- Brings phase V from a coil near the middle of a small linear motor to the power lead at its end.
- Datum: middle of the core at the tooth tips; x toward the lead end, z up.
- The coil's end is a 0.7 mm wire, upright at (18.1, 19.7) up to z = 26. A crimp band centred at z = 22.9 joins the tail to its +x side over 2.6 mm.
- Four more such wire ends stand at y = 19.7, from x = 35.6 to 88.1, also up to z = 26, in crimp bands 1.1 mm thick across y.
- Two live wires run to x = 108.9 at z = 22, at y = 17.7 and 21.7, and turn down there.
- The lead's crimp cap has its mouth centred at (109.85, 16.6, 10.5), and takes the tail at x = 108.9, beside the lead's own core. It points down, 33° toward -y, and grips 6.5 mm.
- The core's iron ends at x = 107.25. The resin's side is at y = 24.5 and its top at z = 27.5.
- 2.9 A continuous, 10.5 A peak; up to 120 °C.
- 2,000 a year.

The difficulty is the crowd on the way: four coil ends in line, and two wires that turn down just where this one must.

The tail is 0.7 mm enamelled copper, like the coil's end beside it, at 2.9 / 0.385 = 7.5 A/mm². It starts low, at z = 21.6, and rises along the coil's end through the band. At z = 25.4 it turns along x and steps out to y = 21.7. That passes the bands on the four coil ends with 1.1 mm to spare and the live wire below with 2.7 mm. About 2.5 mm of resin covers its outer side.

At x = 108.9 it comes down between the two live wires, through y = 19.7 at z = 22, midway between them. It then heads for the cap, bends into line with it, and goes 6.5 mm in. The cap, unlike the toothed band, doesn't cut through enamel, so the wire's last 6.5 mm is stripped bare before the wire is bent: with some 0.03 mm of enamel left round it, phase V would have no sure contact. The bare copper ends at the cap's mouth, so all of it lies inside the cap. The wire keeps 1.3 mm from the core's end. Bends have a 1.2 mm radius.

The part in CadQuery (millimetres):

```python
"""Narrow V tail."""

import math
import cadquery as cq

WIDE, NARROW = UNITS = (0, 1)
MAGNET_W = (135, 30)
GLUE_LINE = 0.1
COIL_H = (38, 29)
FACE_T = (2, 1.5)
BOLT_PITCH = (89.5, 52.5)
BOLT_ROWS = 4
TEETH = 12
TOOTH_W = (13.5, 6.8)
WIRE_D = (1.8, 0.7)
WIRE_PITCH = (1.88, 0.76)  # over the enamel
LAYERS = (4, 6)
TURNS = (13, 23)  # a layer; 50.5 and 136.5 a coil
NESTING = math.cos(math.radians(30))  # along the slots, each layer lies in the grooves of the one before
RIDE = 0.2  # in pitches: the last turn of a layer leans out this far as it climbs to the next
WIRE_R = (1.9, 1.2)  # bends of ends and links
BOBBIN_WALL = (1, 0.9)
BOBBIN_END_WALL = (1.5, 1.2)
BOBBIN_RIM_T = 0.9
BOBBIN_PLAY, BOBBIN_END_PLAY = 0.1, 0.3  # to the tooth of the longest stack
BOBBIN_DRAFT = 0.5
BARREL_R = (1.9, 1.2)
WIRE_PLAY = 0.2  # to the flanges' rims, and in the slot for the inner end
SEPARATOR_T = 0.25  # film between two phases, and toward each end tooth
POST_Y = (74.2, 19.7)
LANE_OFF = (2.8, 2)
LANE_Z = ((30.4, 33.9), (22, 25.4))
INNER, OUTER = -1, 1
LOWER, UPPER = 0, 1
JOG_L = (7, 3.5)
LAP = (2.5, 2.6)  # of each joint; a toothed brass band is crimped round it, through the enamel
PINCH = 0.03  # the band presses the wires together
PHASES = {"U": (1, 2, 8, 7), "V": (5, 6, 12, 11), "W": (4, 3, 9, 10)}
TAILS = {"W": (OUTER, LOWER), "V": (OUTER, UPPER), "U": (INNER, LOWER), "earth": (INNER, UPPER)}
TAIL_X = (184.9, 108.9)  # where the tails turn down
CORE_OFF = (2.3, 1.7)  # each core, from the lead's axis
FAN = 33  # from one splice to the next; the first points down
STAGGER = (0, 0, 1.5, 4.5)  # each cap, beyond its core's bend
CRIMP_L = 6.5  # the tail's end is stripped bare over this length; the enamel on the rest isn't drawn
EARTH_DOWN = 3.4  # under the core's back
LUG_L = (8, 6.5)
LUG_T = (0.8, 0.5)  # as much copper as a phase has
BEND_TIMES = 3.1  # bend radius over diameter
POWER_Y, POWER_Z = (66, 19.7), (20.5, 17)
CORE_D = (2.9, 1.8)
CORE_H = [COIL_H[u] - FACE_T[u] for u in UNITS]
STACK = MAGNET_W
TOOTH_PITCH = [BOLT_PITCH[u] * BOLT_ROWS / TEETH for u in UNITS]
BARREL_H = [(TURNS[u] + 0.5 + 2 * RIDE) * WIRE_PITCH[u] for u in UNITS]
BOBBIN_W = [TOOTH_PITCH[u] - SEPARATOR_T - 2 * GLUE_LINE for u in UNITS]
BOBBIN_H = [BARREL_H[u] + 2 * BOBBIN_RIM_T + BOBBIN_W[u] * math.tan(math.radians(BOBBIN_DRAFT)) for u in UNITS]
BARREL_W = [TOOTH_W[u] + 2 * (BOBBIN_PLAY + BOBBIN_WALL[u]) + BOBBIN_H[u] * math.tan(math.radians(BOBBIN_DRAFT)) for u in UNITS]
BARREL_L = [STACK[u] + 2 * (BOBBIN_END_PLAY + BOBBIN_END_WALL[u]) for u in UNITS]
CORE_R = [BEND_TIMES * CORE_D[u] for u in UNITS]


def row(count, pitch):
    """Evenly spaced places about 0, the highest first."""
    return [((count - 1) / 2 - k) * pitch for k in range(count)]


def tooth_x(u, number):
    return row(TEETH, TOOTH_PITCH[u])[number - 1]


def post_x(u, number):
    """Where the outer end of that coil stands up."""
    return tooth_x(u, number) - layer_line(u, LAYERS[u] - 1)[0]


def lane_y(u, lane):
    return POST_Y[u] + lane * LANE_OFF[u]


def path(route):
    """Straights and arcs through (x, y, z) corners; each inner corner has its radius as a fourth number."""
    edges, at = [], cq.Vector(*route[0][:3])
    for before, here, after in zip(route, route[1:], route[2:]):
        corner = cq.Vector(*here[:3])
        come = (corner - cq.Vector(*before[:3])).normalized()
        go = (cq.Vector(*after[:3]) - corner).normalized()
        cut = here[3] * math.tan(come.getAngle(go) / 2)
        bend = corner - come * cut
        if (bend - at).Length > 1e-6:
            edges.append(cq.Edge.makeLine(at, bend))
        at = corner + go * cut
        edges.append(cq.Edge.makeTangentArc(bend, come, at))
    end = cq.Vector(*route[-1][:3])
    if (end - at).Length > 1e-6:
        edges.append(cq.Edge.makeLine(at, end))
    return cq.Wire.assembleEdges(edges)


def start_plane(route):
    """Square to a route at its start, with x level."""
    start = cq.Vector(*route[0][:3])
    heading = (cq.Vector(*route[1][:3]) - start).normalized()
    level = cq.Vector(0, 0, 1).cross(heading)
    return cq.Plane(origin=start, xDir=level if level.Length else cq.Vector(0, 1, 0), normal=heading)


def strand(d, route):
    """A round wire or lead, laid along a route."""
    return cq.Workplane(start_plane(route)).circle(d / 2).sweep(path(route))


def earth_hole(u):
    return row(BOLT_ROWS, BOLT_PITCH[u])[0], CORE_H[u] - EARTH_DOWN


def layer_line(u, layer):
    """Half width, half length and corner radius of that layer's wire. The layers cross each other in the end turns."""
    nested, crossed = (0.5 + layer * NESTING) * WIRE_PITCH[u], (0.5 + layer) * WIRE_PITCH[u]
    return BARREL_W[u] / 2 + nested, BARREL_L[u] / 2 + crossed, BARREL_R[u] + nested


def leg(u, x, toward, side, rise):
    """A link's end, about the line of the coils' ends and its own level: it lies along a coil's end at x, then turns along the coil and out to its lane."""
    r, x = WIRE_R[u], x + toward * (WIRE_D[u] - PINCH)
    jog = x + toward * 1.5 * r
    return [(x, 0, rise * (r + LAP[u])), (x, 0, 0, r), (jog, 0, 0, r), (jog + toward * JOG_L[u], side * LANE_OFF[u], 0, r)]


def spoke(u, name, x, out):
    """A point so far out along the way that this core takes from its seat in the power lead."""
    k = list(TAILS).index(name)
    seat, way = math.radians(90 * k), math.radians(FAN * k)
    return x, POWER_Y[u] + CORE_OFF[u] * math.cos(seat) - out * math.sin(way), POWER_Z[u] - CORE_OFF[u] * math.sin(seat) - out * math.cos(way)


def cap_mouth(u, name):
    return CORE_R[u] + STAGGER[list(TAILS).index(name)] + WIRE_PLAY


def tail_route(u, name):
    """From a coil's outer end, or from the earth lug, along its lane and down into its cap."""
    (lane, level), r, x = TAILS[name], WIRE_R[u], TAIL_X[u]
    y, z, mouth = lane_y(u, lane), LANE_Z[u][level], cap_mouth(u, name)
    if name in PHASES:
        end = leg(u, post_x(u, PHASES[name][0]), 1, lane, 1 if level == LOWER else -1)
        start = [(along, POST_Y[u] + across, z + up, *bend) for along, across, up, *bend in end]
    else:
        tip, on_lug = earth_hole(u)[0] + LUG_L[u], STACK[u] / 2 + LUG_T[u] + WIRE_D[u] / 2
        start = [(tip - LAP[u], on_lug, z), (tip, on_lug, z, r), (tip + JOG_L[u], y, z, r)]
    between = [(x, POST_Y[u], LANE_Z[u][LOWER], r)] if (lane, level) == (OUTER, UPPER) else []  # it passes between the two lower tails
    return [*start, (x, y, z, r), *between, (*spoke(u, name, x, mouth - r), r), spoke(u, name, x, mouth + CRIMP_L)]


u = NARROW
route = tail_route(u, "V")

result = strand(WIRE_D[u], route)
```
